This is the sleeve that bridges the wrist joint on an air-driven haptic glove. Take the wrist crease as datum. The front edge is sewn there to a band 74 mm wide and 52 high. The rear edge, 32 mm up the forearm, is sewn to a cuff 70 by 52 with 25 mm corners, whose middle lies 2 mm nearer the little finger. Both neighbours are 2 mm thick at the seam. The wrist bends 60° each way about an axis across the palm, 13 mm behind the crease and at mid-height. A 16 mm strap is drawn hand-tight round the outside. The whole hand, 84 mm across the palm, has to pass through when the glove goes on. Expect sweat. We need 20 a year.

Bending decides the material. At 60°, the side 26 mm from the axis has to grow by 26 × 1.05 = 27 mm over a length of 32, or about 85%, while the other side wrinkles. That calls for a cloth with a lot of stretch that still cushions a tight strap, so I choose lined neoprene. At 2 mm it butts flush with both neighbours. Whether it reaches 85% comfortably has to be tried on a wrist.

The two ends differ in width and are offset by 2 mm, so a straight tube would pucker at one seam. I heat-set the sleeve on a form instead. It keeps the forearm's 70 × 52 outline for the first 15 mm. It then widens to 75 mm shortly before the crease and ends at 74. Inside it is about 188 mm round at the forearm end, and it stretches as the hand goes through.

The part in CadQuery (millimetres):

```python
"""Front cuff."""

import math
import cadquery as cq

NEOPRENE = 2.0
PALM_CORNERS = (0.72, 0.96, 0.72, 0.96)
WRIST = (-37, 37, -28, 24)
CUFF = (-33, 37, -28, 24)
CUFF_SEAM = -32
CUFF_ROWS = ((CUFF_SEAM, *CUFF), (-24, *CUFF), (-17, -33, 37, -28, 24), (-11, -34, 38.5, -28, 24), (-5, -36, 39, -28, 24), (0, *WRIST))
FAR = 300


def corner(x, start, tip, end):
    """A quarter ellipse across X at x, from start to end, tangent to the lines that meet at tip."""
    (sy, sz), (ty, tz), (ey, ez) = start, tip, end
    quarter = cq.Edge.makeThreePointArc(
        cq.Vector(0, 0, 1), cq.Vector(0, math.sqrt(0.5), math.sqrt(0.5)), cq.Vector(0, 1, 0)
    )
    return quarter.transformGeometry(cq.Matrix([
        [1, 0, 0, x],
        [0, ty - sy, ty - ey, sy + ey - ty],
        [0, tz - sz, tz - ez, sz + ez - tz],
    ]))


def section(x, y0, y1, z0, z1, up_y, up_z, low_y, low_z):
    """The outline across X at x: four flats joined by elliptic corners."""
    turns = (((y1 - up_y, z1), (y1, z1), (y1, z1 - up_z)), ((y1, z0 + low_z), (y1, z0), (y1 - low_y, z0)),
             ((y0 + low_y, z0), (y0, z0), (y0, z0 + low_z)), ((y0, z1 - up_z), (y0, z1), (y0 + up_y, z1)))
    edges = []
    for before, turn in zip(turns[-1:] + turns, turns):
        edges.append(cq.Edge.makeLine(cq.Vector(x, *before[2]), cq.Vector(x, *turn[0])))
        edges.append(corner(x, *turn))
    return cq.Wire.assembleEdges(edges)


def hull(rows, corners, inset=0.0, past=0.0):
    """A smooth solid through rows, inset under their surface. The open ends run on by past."""
    def beyond(end, inner, way):
        share = past / abs(end[0] - inner[0])
        return (end[0] + way * past, *(a + (a - b) * share for a, b in zip(end[1:], inner[1:])))

    if past:
        rows = (beyond(rows[0], rows[1], -1), *rows, beyond(rows[-1], rows[-2], 1))
    laid = []
    for k, row in enumerate(rows):
        a, b = rows[max(k - 1, 0)], rows[min(k + 1, len(rows) - 1)]
        left, right, below, above = (inset * math.hypot(1, (b[i] - a[i]) / (b[0] - a[0])) for i in range(1, 5))
        x, y0, y1, z0, z1 = row
        radii = (share * size / 2 - less for share, size, less in zip(corners, (y1 - y0, z1 - z0) * 2, ((left + right) / 2, above, (left + right) / 2, below)))
        laid.append((x, y0 + left, y1 - right, z0 + below, z1 - above, *radii))
    return cq.Workplane(obj=cq.Solid.makeLoft([section(*row) for row in laid]))


def slab(x0, x1):
    return cq.Workplane("XY").box(x1 - x0, 2 * FAR, 2 * FAR).translate(((x0 + x1) / 2, 0, 0))


rows = CUFF_ROWS
corners = PALM_CORNERS
thick = NEOPRENE

cloth = (
    hull(rows, corners, 0, 3)
    .intersect(slab(rows[0][0], rows[-1][0]))
    .cut(hull(rows, corners, thick, 3))
)

result = cloth
```
